The rear column of a home gym stands on a cross-leg and has to come off for delivery. Design the piece at the column's base that connects the two.

- Leg: horizontal flat-oval tube, 100 mm high and 50 mm thick, with flat vertical sides and a rounded top. It is straight for 304 mm at the joint.
- Two holes for M10 bolts cross the leg 50 mm below its top, 130 mm apart, 65 mm each side of the column's centre. The bolts also hold the base frame on the front side, so only the rear side is free.
- Column: flat-oval steel tube, 50 x 100 x 2.5 mm, its 100 mm along the leg, centred on it and leaning 2.5 degrees forward.
- Load: up to 4 kN down, and 170 N m sideways from weights hung to one side.
- Indoors. One per machine, 1,000 a year.

Four kilonewtons should go straight down into the leg and not hang on bolts. So the foot is an angle: one side lies on top of the leg under the column, the other runs down the leg's free rear face to the bolts.

It is 4 mm mild steel, laser cut and bent once on a press brake with an inside radius of one thickness, then welded to the column and powder coated. The top reaches 8 mm past the column's front face, which leaves a ledge for the weld. The length of 170 mm leaves 14.5 mm of metal outside each 11 mm hole.

The sideways moment loads the bolts with 170 N m / 0.13 m = 1.3 kN each. On 4 mm of plate that is 1,300 / (10 x 4) = 33 MPa of bearing pressure, so thicker plate would gain nothing here.

The part in FreeCAD (millimetres):

```python
"""Upright foot. An angle that lies on the rear leg and against its back."""

import math

import FreeCAD as App
import Part
from FreeCAD import Vector

MAIN = (50, 100, 2.5, 25)
M10 = 11
PLATE_T = 4
FLANGE_L = 170
FLANGE_PITCH = 130
FLANGE_HOLES = (-FLANGE_PITCH / 2, FLANGE_PITCH / 2)


def point(x, z):
    return Vector(x, -FLANGE_L / 2, z)


def bend(start, radius, end):
    c = radius * math.cos(math.radians(45))
    middle = point(25 - PLATE_T + c, -PLATE_T + c)
    return Part.Arc(start, middle, end).toShape()


p1 = point(-33, 0)
p2 = point(25 - PLATE_T, 0)
p3 = point(25, -PLATE_T)
p4 = point(25, -95)
p5 = point(25 + PLATE_T, -95)
p6 = point(25 + PLATE_T, -PLATE_T)
p7 = point(25 - PLATE_T, PLATE_T)
p8 = point(-33, PLATE_T)

profile = Part.Wire([
    Part.makeLine(p1, p2),
    bend(p2, PLATE_T, p3),
    Part.makeLine(p3, p4),
    Part.makeLine(p4, p5),
    Part.makeLine(p5, p6),
    bend(p6, 2 * PLATE_T, p7),
    Part.makeLine(p7, p8),
    Part.makeLine(p8, p1),
])
piece = Part.Face(profile).extrude(Vector(0, FLANGE_L, 0))

holes = [
    Part.makeCylinder(
        M10 / 2,
        4 * PLATE_T,
        Vector(25 - 2 * PLATE_T, y, -MAIN[1] / 2),
        Vector(1, 0, 0),
    )
    for y in FLANGE_HOLES
]

result = piece.cut(holes)
Part.show(result)
```
